The tube that joins a servo motor's two end shields, holds its stator and sheds about 95 W. 5,000 a year.

- Datum: front end face and shaft axis. Length between shields 141.1 mm.
- Stator: 80 mm diameter, 51 mm long, front face at 24.1 mm, fitted from the front. Twelve notches run the length of its outside, 3.1 mm wide and 1.5 mm deep, one of them at 90°. Hold it against 7.91 N m, even with the housing at 110 °C and the iron at 115 °C.
- Shield spigots: 80.95 mm with O-rings; 6.1 mm long in front, 7 mm behind.
- Shield screws: M4 at radius 47; front 60°, 150°, 240°, 330°; rear 30°, 120°, 240°, 330°.
- Dowels, 3 mm: front (24, −41); rear (23.3, ±40).
- Brake: 73 mm diameter behind the stator, with 1.6 mm leads beside it.
- M6 mounting screws with 12 mm washers pass outside the corners, on a 100 mm circle at 45°.
- Room: 100 mm square.

The outside needs only one profile from end to end, so an extruded 6063-T6 section suits: no draft, and good heat flow from the stator. It is 89.4 mm square. Its relieved corners stay 6.2 mm from the mounting screw axes, just clear of a washer's 6 mm radius.

The inside is bored in steps. Both ends are 81 mm for the spigots. The stator seat is 79.9 mm, 0.1 mm tight on the iron. Behind it the bore drops to 79 mm, which gives the stator a stop and leaves 3 mm round the brake for leads.

Aluminium grows more than steel. In the hottest case the fit falls to 0.1 − 0.168 + 0.091 = 0.02 mm, too little to trust. A hole through one side therefore takes a 3 mm pin into the stator, which sees only 7.91/0.040 = 198 N.

The front 70 mm has its edges skimmed to 104 mm, true for the chuck.

The part in build123d (millimetres):

```python
"""Stator housing."""

from functools import cache
from math import cos, radians, sin, tan
from build123d import *

SIDE = 89.4
HALF = SIDE / 2
LEAD_IN = 0.5
PITCH = {3: 0.5, 4: 0.7, 5: 0.8}
TIE_R, TIE_THREAD = 47, 10.5
FRONT_TIES, REAR_TIES = (60, 150, 240, 330), (30, 120, 240, 330)
FRONT_DOWEL = (24, -41)
REAR_DOWELS = ((23.3, 40), (23.3, -40))
DOWEL_TIGHT, DOWEL_FREE, DOWEL_DEPTH = 2.98, 3.1, 6
SPIGOT_BORE = 81
FLANGE_T = 9.9
HOUSING_END = 151
HOUSING_L = HOUSING_END - FLANGE_T
RELIEF, RELIEF_WEB, RELIEF_R, EDGE_R = 28, 34, 6, 1  # the reliefs clear an M6 washer, ISO 7089
LAND_D, LAND_L, RUN_OUT = 104, 70, (102.8, 2)  # the edges are skimmed true for the chuck, up to a run-out groove
HOUSING_BORE, STATOR_SEAT_D, HOUSING_RECESS = 79, 79.9, 9  # the seat is 0.1 tight cold, and 0.02 with the housing at 110 C and the iron at 115 C
LOCK_PIN = (3, 6)
LOCK_ANGLE = 90
STACK_Z = 34
SHEET, SHEETS = 0.5, 102
STACK_L = SHEET * SHEETS
STACK_END, STACK_MIDDLE = STACK_Z + STACK_L, STACK_Z + STACK_L / 2


def polar(r, angle):
    return r * cos(radians(angle)), r * sin(radians(angle))


def circle_of(r, angles, z=0):
    return [(*polar(r, a), z) for a in angles]


def slope(angle):
    return tan(radians(angle))


def quartered(corner):
    return [(x * c - y * s, x * s + y * c, *r) for c, s in ((1, 0), (0, 1), (-1, 0), (0, -1)) for x, y, *r in corner]


def outline(points, plane=Plane.XY):
    """A closed outline; a third number rounds that corner."""
    with BuildSketch(plane) as sketch:
        Polygon(*[p[:2] for p in points], align=None)
        for x, y, *r in points:
            if r:
                fillet(sketch.vertices().sort_by_distance((x, y, 0))[0], r[0])
    return sketch.sketch


def section(points):
    """Half a section, radius and Z, to revolve about the axis."""
    return outline(points, Plane.XZ)


def tube(bore, d, z0, z1):
    return section([(bore / 2, z0), (d / 2, z0), (d / 2, z1), (bore / 2, z1)])


def tap_drill(d, thread):
    """Diameter and full depth of the hole under a thread."""
    return d - PITCH[d], thread + 3.5 * PITCH[d]


@cache
def tapped_hole(d, thread):
    """Runs from the origin toward +Z, with its mouth and the drill's point."""
    core, deep = tap_drill(d, thread)
    with BuildPart() as hole:
        revolve(section([(0, 0), (d / 2 + 0.2, 0), (d / 2, 0.2), (d / 2, thread), (core / 2, thread), (core / 2, deep), (0, deep + core / 2 / slope(59))]), Axis.Z)
    return hole.part


@cache
def dowel_hole(d, deep):
    with BuildPart() as hole:
        revolve(section([(0, 0), (d / 2 + 0.3, 0), (d / 2, 0.3), (d / 2, deep), (0, deep + d / 2 / slope(59))]), Axis.Z)
    return hole.part


def downward(places):
    return [Location(p, (180, 0, 0)) for p in places]


def body_corner(half=HALF):
    return [(half, RELIEF, EDGE_R), (RELIEF_WEB, RELIEF, RELIEF_R), (RELIEF, RELIEF_WEB, RELIEF_R), (RELIEF, half, EDGE_R)]


def housing_bore():
    """Radius and Z of the bore, from the front face: recess, stator seat, shoulder, brake room, recess."""
    recess, seat, room = SPIGOT_BORE / 2, STATOR_SEAT_D / 2, HOUSING_BORE / 2
    start, shoulder, rear = STACK_Z - FLANGE_T, STACK_END - FLANGE_T, HOUSING_L - HOUSING_RECESS
    return [(recess + LEAD_IN, 0), (recess, 1), (recess, start - 3), (seat, start - 1), (seat, shoulder), (room, shoulder),
            (room, rear), (recess, rear + 1), (recess, HOUSING_L - 1), (recess + LEAD_IN, HOUSING_L)]


with BuildPart() as housing:
    extrude(outline(quartered(body_corner())), HOUSING_L)
    revolve(section([(0, 0), *housing_bore(), (0, HOUSING_L)]), Axis.Z, mode=Mode.SUBTRACT)
    revolve(tube(LAND_D, 2 * SIDE, 0, LAND_L), Axis.Z, mode=Mode.SUBTRACT)
    revolve(tube(RUN_OUT[0], 2 * SIDE, LAND_L - RUN_OUT[1], LAND_L), Axis.Z, mode=Mode.SUBTRACT)
    with Locations(Rot(0, 0, LOCK_ANGLE) * Pos(HALF, 0, STACK_MIDDLE - FLANGE_T) * Rot(0, -90, 0)):
        add(dowel_hole(DOWEL_TIGHT, LOCK_PIN[1]), mode=Mode.SUBTRACT)
    with Locations(*circle_of(TIE_R, FRONT_TIES), *downward(circle_of(TIE_R, REAR_TIES, HOUSING_L))):
        add(tapped_hole(4, TIE_THREAD), mode=Mode.SUBTRACT)
    with Locations(FRONT_DOWEL, *downward([(*place, HOUSING_L) for place in REAR_DOWELS])):
        add(dowel_hole(DOWEL_FREE, DOWEL_DEPTH + 1), mode=Mode.SUBTRACT)

result = housing.part
```
